A ten-inch-class propeller for a quadcopter used in pilot training, turning anticlockwise seen from above. Students will break many.

- It stands on a serrated aluminium seat 12 mm across, which drives it.
- The ground shaft is 4.992 mm. Its M5 thread starts 9 mm above the seat and the shaft ends at 19 mm.
- A flanged lock nut, 7.1 mm high, clamps it and must sit fully on the thread.
- The next rotor's axis is 277 mm away, with the same size of propeller.
- Thrust: 25 N at full throttle, 9.3 N in loaded hover.
- Speed: about 12,900 rpm, with up to 0.49 N·m at the motor.
- At least 2,000 a year, plus spares, at a low price each.

Thousands of twisted blades at a low price call for injection moulding. Glass-filled nylon, PA6-GF30, gives stiffness and still bends before it shatters.

Three blades sweep 257 mm, which leaves 20 mm to the next propeller. The pitch is about 130 mm over the outer half. Each blade carries 25 / 3 = 8.3 N, acting near 90 mm radius, so bending grows toward the hub: thickness runs from 1.1 mm at the tip to 3.8 mm at the root. The chord is greatest, 29 mm, at 37 mm radius.

Blades are flat below and humped above, with a 0.6 mm land on both edges where the mould parts.

Each blade root meets the hub in a radius of about 1 mm. At 12,900 rpm (1,351 rad/s) a blade of about 5 g, centred near 55 mm radius, pulls outward with 0.005 × 0.055 × 1,351² = 500 N on top of the thrust's bending, and glass-filled nylon cracks from a sharp corner. The radius is built from three flats, which split the square corner into four shallow ones. It runs out at the hub's top, which the blade's back almost reaches.

The hub is 11 mm high, so the nut finds thread below it and ends inside the shaft's length. It is solid over the 12 mm seat, to take the clamping, and cored outside that between three ribs, to avoid sink marks. The 5 mm bore is reamed for true running.

CAD program (CadQuery, mm):

```python
"""Propeller CCW."""

import math
import cadquery as cq

SHAFT_D = 5
SEAT_D = 12
EDGE = 0.3
BLADES, HUB_D, HUB_H, HUB_WALL, HUB_DRAFT, BLADE_LAND = 3, 21.5, 11, 2.2, 1, 0.6
HUB_BORE = SHAFT_D  # the 5 mm bore of propellers for M5 motors, reamed
BLADE = [(8, -5.4, 1.8, 5.2, 8.4, 3.8), (14, -7.8, 1.6, 6.6, 8.9, 3.4), (21, -11, 1.0, 8.8, 9.5, 3.0), (29, -13.8, 0.2, 11.4, 9.9, 2.7),
         (37, -14.8, 0, 12.6, 10.1, 2.5), (46, -14, 0.6, 12.2, 9.9, 2.3), (56, -12.7, 1.4, 11.2, 9.5, 2.2), (68, -11.2, 2.3, 10.1, 8.8, 2.0),
         (81, -9.6, 3.1, 8.9, 8.1, 1.8), (94, -8, 3.8, 7.7, 7.4, 1.6), (107, -6.6, 4.4, 6.6, 7.0, 1.4), (117.5, -5.4, 4.8, 5.7, 6.8, 1.3),
         (124.5, -4.6, 5.0, 5, 6.6, 1.2), (128.4, -4.2, 5.1, 3, 6.3, 1.1)]
AEROFOIL = [(0.2, 0.36), (0.45, 0.8), (0.7, 1), (0.88, 0.76), (0.97, 0.33)]  # share of the chord from the trailing edge, share of the hump
ROOT = [(-0.2, 1.2), (0.2, 0.4), (0.4, 0.2), (1.2, -0.2)]  # the roots' 1 mm radius in three flats: how far off the hub, how far out from the blade
ROOT_INSET = 0.15  # the flats end sooner at the blade's edges, so that their corners pass clear of its own


def turned(profile):
    """A round piece from its half section (radius, z)."""
    return cq.Workplane("XZ").polyline(profile).close().revolve(360, (0, 0, 0), (0, 1, 0))


def blade_section(row, hand):
    """Flat below and humped above; both edges keep a land for the mould's parting"""
    r, y0, z0, y1, z1, thick = row
    at = lambda share, up: (hand * (y0 + (y1 - y0) * share), z0 + (z1 - z0) * share + up)
    land = BLADE_LAND / 2
    hump = thick * math.hypot(1, (z1 - z0) / (y1 - y0)) - BLADE_LAND
    back = [at(0, land), *[at(share, land + hump * part) for share, part in AEROFOIL], at(1, land)]
    return (
        cq.Workplane("YZ", origin=(r, 0, 0))
        .spline(back)
        .lineTo(*at(1, -land))
        .lineTo(*at(0, -land))
        .close()
        .val()
    )


def root_ring(hand, out, radius=0, row=0):
    """A line round a blade's root, so far out from its faces: at a radius from the shaft's axis, or flat in one of the first two sections."""
    def at(share, side, part=0):
        ends = []
        for r, y0, z0, y1, z1, thick in BLADE[:2]:
            wide = (out - ROOT_INSET) / (y1 - y0)
            along = (1 + 2 * wide) * share - wide
            hump = thick * math.hypot(1, (z1 - z0) / (y1 - y0)) - BLADE_LAND
            ends.append(cq.Vector(r, hand * (y0 + (y1 - y0) * along), z0 + (z1 - z0) * min(max(along, 0), 1) + side * (BLADE_LAND / 2 + out) + hump * part))
        if not radius:
            return ends[row]
        a, run = ends[0], ends[1] - ends[0]
        p, q = run.x ** 2 + run.y ** 2, a.x * run.x + a.y * run.y
        return a + run * ((math.sqrt(q * q + p * (radius ** 2 - a.x ** 2 - a.y ** 2)) - q) / p)
    back = [at(0, 1), *[at(share, 1, part) for share, part in AEROFOIL], at(1, 1)]
    under = [at(share, -1) for share in (1, 0.75, 0.5, 0.25, 0)]
    return cq.Wire.assembleEdges([
        cq.Edge.makeSpline(back),
        cq.Edge.makeLine(back[-1], under[0]),
        cq.Edge.makeSpline(under),
        cq.Edge.makeLine(under[-1], back[0]),
    ])


def propeller(hand):
    """hand 1 turns anticlockwise from above. The hub is solid over the bell's seat, and cored from below outside it, between three ribs."""
    r, lean = HUB_D / 2, math.tan(math.radians(HUB_DRAFT)) * HUB_H / 2
    turns = [((0, 0, 0), (0, 0, 1), 360 / BLADES * k) for k in range(BLADES)]

    blade = cq.Workplane(obj=cq.Solid.makeLoft([blade_section(row, hand) for row in BLADE]))

    rings = [root_ring(hand, ROOT[0][1]), *[root_ring(hand, out, r + lift) for lift, out in ROOT], root_ring(hand, ROOT[-1][1], row=1)]
    root = cq.Workplane(obj=cq.Solid.makeLoft(rings, True)).intersect(
        cq.Workplane("XY").box(4 * r, 4 * r, HUB_H, centered=(True, True, False))  # it runs out at the hub's top
    )

    inner, outer, deep = SEAT_D / 2, r - HUB_WALL, HUB_H - 3
    pockets = (
        turned([(inner, 0), (outer, 0), (outer - 2 * lean, deep), (inner + 2 * lean, deep)])
        .faces(">Z").edges().fillet(0.6)
    )
    rib = (
        cq.Workplane("YZ")
        .polyline([(-HUB_WALL / 2 + 2 * lean, 0), (HUB_WALL / 2 - 2 * lean, 0), (HUB_WALL / 2, HUB_H), (-HUB_WALL / 2, HUB_H)])
        .close()
        .extrude(r)
    )
    for turn in turns:
        pockets = pockets.cut(rib.rotate(*turn))

    prop = turned([(HUB_BORE / 2, EDGE), (HUB_BORE / 2 + EDGE, 0), (r - lean, 0), (r, HUB_H / 2), (r - lean, HUB_H), (HUB_BORE / 2, HUB_H)])
    for turn in turns:
        prop = prop.union(root.rotate(*turn)).union(blade.rotate(*turn))
    return prop.cut(pockets)


result = propeller(1)
```
